- Two of these join the long beams of a carton gripper and hang them from the robot's flange; 600 a year.
- Datum: the beams' top face, and the flange's axis. The beams are 30 mm wide, with an 8 mm slot on top, and run 110 mm either side of the axis.
- Each bar crosses on top of them, 100 mm before or behind the axis.
- An adapter plate, screwed under the flange, carries both bars from below. Its top is flush with the beams' tops, and M6 screws hold each bar to it 55 mm either side.
- Corner brackets with M6 screws tie bar and beam. A cable clip goes on the bar's top.
- The flange, 125 mm across, sits between the bars. The wrist turns past 50 mm above the beams.
- Worst load on one bar: 1,200 N, from the beams.
- Customers may want to shift the beams.

Brackets at the sides, a plate underneath and a clip on top all want threads on different faces, and the beams may have to move. A 30 × 30 mm aluminium profile with an 8 mm slot in each side gives all of that with no drilling: slot nuts go wherever they are wanted. The only work is a saw cut at 264 mm, which brings the ends 7 mm past the beams.

Half of 1,200 N hangs from each end, 55 mm outside the adapter's screw: 33 Nm. The section modulus is about 2,500 mm³, so the bar sees 13 MPa. At 30 mm high it stays 20 mm under the turning wrist, which leaves room for the clip, and its inner side is 85 mm from the axis, clear of the flange.

CAD program (OpenSCAD, mm):

```openscad
// Cross bar, drawn along z from one sawn end, with the middle of its section on x = y = 0.
//
// In place, the beams' top face lies at y = 15, and the flange's axis passes at z = 132, 100 mm off in x.

$fn = 96;

eps = 0.01;

// 30 x 30 profile, slot 8
PROFILE = 30;
SLOT = 8.2;
SLOT_LIP = 2.2;
SLOT_DEPTH = 9;
PROFILE_BORE = 6.8;
CORNER_R = 2;
BAR_L = 264;

module slot() {
    h = PROFILE / 2;
    polygon([
        [h + 1, SLOT / 2],
        [h - SLOT_LIP, SLOT / 2],
        [h - SLOT_LIP, 8.2],
        [h - 4.8, 8.2],
        [h - SLOT_DEPTH, 4],
        [h - SLOT_DEPTH, -4],
        [h - 4.8, -8.2],
        [h - SLOT_LIP, -8.2],
        [h - SLOT_LIP, -SLOT / 2],
        [h + 1, -SLOT / 2]
    ]);
}

module profile_face() {
    difference() {
        offset(r = CORNER_R)
            square(PROFILE - 2 * CORNER_R, center = true);
        circle(d = PROFILE_BORE);
        for (a = [0 : 90 : 270])
            rotate(a) slot();
    }
}

linear_extrude(height = BAR_L)
    profile_face();
```
